Job: carry a servo motor on the end of a slide's body, in line with its ball screw. x runs inward from the motor's flange face, y from the body's centre, z from the machine bed.

- Motor: axis at y −12, z 32; pilot 50 mm, 3 long; flange 60 square and 7 thick, four M5 screws on a 70 mm circle at 45°. 1.4 kg, 121.5 mm long, peak torque 1.9 N m.
- Body end: 82 mm wide, with a panel sunk 1 mm into each side from z 12 to 37 and a bevel above z 42; M4 threads at z 5.5, y −29, 5 and 24.
- Bearing housing, flush with that end: M4 threads at y 17, z 22 and 42; two 4 mm pins standing out 5 mm at y 24, z 22 and 42. Its bearings must line up with the motor.
- The coupling starts at x 12.
- The body's cover is 61 mm high, flat out to y ±24 and sloping from there to y ±33 at z 59. Only the body may touch the bed.

Yearly need: 500.

Alignment matters more here than strength: 1.4 kg with its middle about 60 mm out is only 0.8 N m. The plate is milled from 6061, with the outline, the pilot bore and the two pin holes cut from the inner face in one set-up. The pins then carry the housing's position straight to the motor.

Thickness is 10 mm, which leaves 2 mm to the coupling and gives the M5 screws full thread. Four of the five M4 heads would foul the motor flange, so all sink into 4.5 mm counterbores with 5.5 mm of plate beneath.

The outline follows the body except at the upper near corner. That stays nearly square, with a 2 mm chamfer, because one motor screw sits there at y −36.75, z 56.75. The offset pilot bore leaves a rim of 3 mm on the near side. The lower edge is 0.5 mm above the bed.

The model, in FreeCAD:

```python
"""Motor plate."""

import math
import FreeCAD as App
import Part
from FreeCAD import Vector

AXIS_Y, AXIS_Z = -12, 32
LEAD_IN = 0.5
CLEAR = {3: 3.4, 4: 4.5, 5: 5.5}
CBORE = {4: 7.5, 5: 9}
CBORE_DEPTH = 4.5
DRILL_ANGLE = 140
PLATE_T = 10
HALF_W = 41
PANEL_DEPTH, PANEL_LOW, PANEL_HIGH = 1, 12, 37  # the sunk panel along each side
PANEL_Y = HALF_W - PANEL_DEPTH
BEVEL_Z = 42
PORT_Z = 5.5
FRONT_PORTS_Y = (-29, 5, 24)
COVER_TOP = 61
COVER_HALF, COVER_FLAT, COVER_EDGE_Z = 33, 24, 59
PLATE_CORNER = 2
FOOT_LIFT = 0.5  # the plate ends above the bed, so that only the body bears on it
CORNER_R = 3.2  # inside corners of milled outlines
H7 = 0.01  # the pilot bore takes it twice: 50.02, within H7's 50 to 50.025
ARM_SCREWS = [(17, AXIS_Z + s * 10) for s in (-1, 1)]
DOWELS = [(24, AXIS_Z + s * 10) for s in (-1, 1)]
DOWEL_OUT = 5
DOWEL_SLIP = 4.02
DOWEL_ROOM = 2
DOWEL_MOUTH = 0.3
MOTOR_PILOT = 50
MOTOR_PCD = 70
MOTOR_BOLT = MOTOR_PCD / 2 * math.cos(math.radians(45))
MOTOR_SCREWS = [(AXIS_Y + i * MOTOR_BOLT, AXIS_Z + j * MOTOR_BOLT) for i in (-1, 1) for j in (-1, 1)]
PLATE_SCREWS = [(y, PORT_Z) for y in FRONT_PORTS_Y] + ARM_SCREWS


def facing(way, points):
    """Places on a face that looks the given way."""
    turn = App.Rotation(Vector(0, 0, 1), Vector(*way))
    return [App.Placement(Vector(*p), turn) for p in points]


def drilled(d, depth, mouth):
    """A blind hole down from z = 0, with the drill's point and a lead-in at its mouth."""
    r = d / 2
    return turned([(0, 0), (r + mouth, 0), (r, -mouth), (r, -depth),
                   (0, -depth - r / math.tan(math.radians(DRILL_ANGLE / 2)))])


def counterbored(d, depth, seat):
    r, big = CLEAR[d] / 2, CBORE[d] / 2
    return turned([(0, 0), (big, 0), (big, -seat), (r, -seat), (r, -depth), (0, -depth)])


def bored(d, depth):
    """A through seat down from z = 0 with a lead-in at each end."""
    r = d / 2
    return turned([(0, 0), (r + LEAD_IN, 0), (r, -LEAD_IN),
                   (r, LEAD_IN - depth), (r + LEAD_IN, -depth), (0, -depth)])


def turned(corners):
    """A body of revolution about z from its corners (radius, z)."""
    points = [Vector(r, 0, z) for r, z in corners]
    face = Part.Face(Part.makePolygon(points + points[:1]))
    return face.revolve(Vector(0, 0, 0), Vector(0, 0, 1), 360)


def placed(shape, places):
    """A copy of the shape at each place."""
    return [shape.transformed(place.toMatrix()) for place in places]


def mirrored(half):
    """A whole outline from its +y half."""
    return [*half, *[(-y, z) for y, z in reversed(half)]]


SIDE = [(HALF_W, 0), (HALF_W, PANEL_LOW), (PANEL_Y, PANEL_LOW + PANEL_DEPTH),
        (PANEL_Y, PANEL_HIGH - PANEL_DEPTH), (HALF_W, PANEL_HIGH), (HALF_W, BEVEL_Z)]
ROOF = [(COVER_HALF, COVER_EDGE_Z), (COVER_FLAT, COVER_TOP)]
END_SIDE = [(HALF_W, FOOT_LIFT), *SIDE[1:]]
PLATE_OUTLINE = [*END_SIDE, *ROOF, (PLATE_CORNER - HALF_W, COVER_TOP), (-HALF_W, COVER_TOP - PLATE_CORNER), *[(-y, z) for y, z in reversed(END_SIDE[:-1])]]


def edges_at(shape, points):
    """The edges through the plate's thickness at the given corners (y, z)."""
    return [e for e in shape.Edges
            if any(math.dist((e.CenterOfMass.y, e.CenterOfMass.z), p) < 0.01 for p in points)]


outline = [Vector(0, y, z) for y, z in PLATE_OUTLINE]
plate = Part.Face(Part.makePolygon(outline + outline[:1])).extrude(Vector(PLATE_T, 0, 0))
plate = plate.makeFillet(CORNER_R, edges_at(plate, mirrored(SIDE[2:4])))

holes = placed(bored(MOTOR_PILOT + 2 * H7, PLATE_T),
               facing((-1, 0, 0), [(0, AXIS_Y, AXIS_Z)]))
holes += [Part.makeCylinder(5 / 2, PLATE_T, Vector(0, y, z), Vector(1, 0, 0)) for y, z in MOTOR_SCREWS]
holes += placed(counterbored(4, PLATE_T, CBORE_DEPTH),
                facing((-1, 0, 0), [(0, y, z) for y, z in PLATE_SCREWS]))
holes += placed(drilled(DOWEL_SLIP, DOWEL_OUT + DOWEL_ROOM, DOWEL_MOUTH),
                facing((1, 0, 0), [(PLATE_T, y, z) for y, z in DOWELS]))
for hole in holes:
    plate = plate.cut(hole)

result = plate
Part.show(result)
```
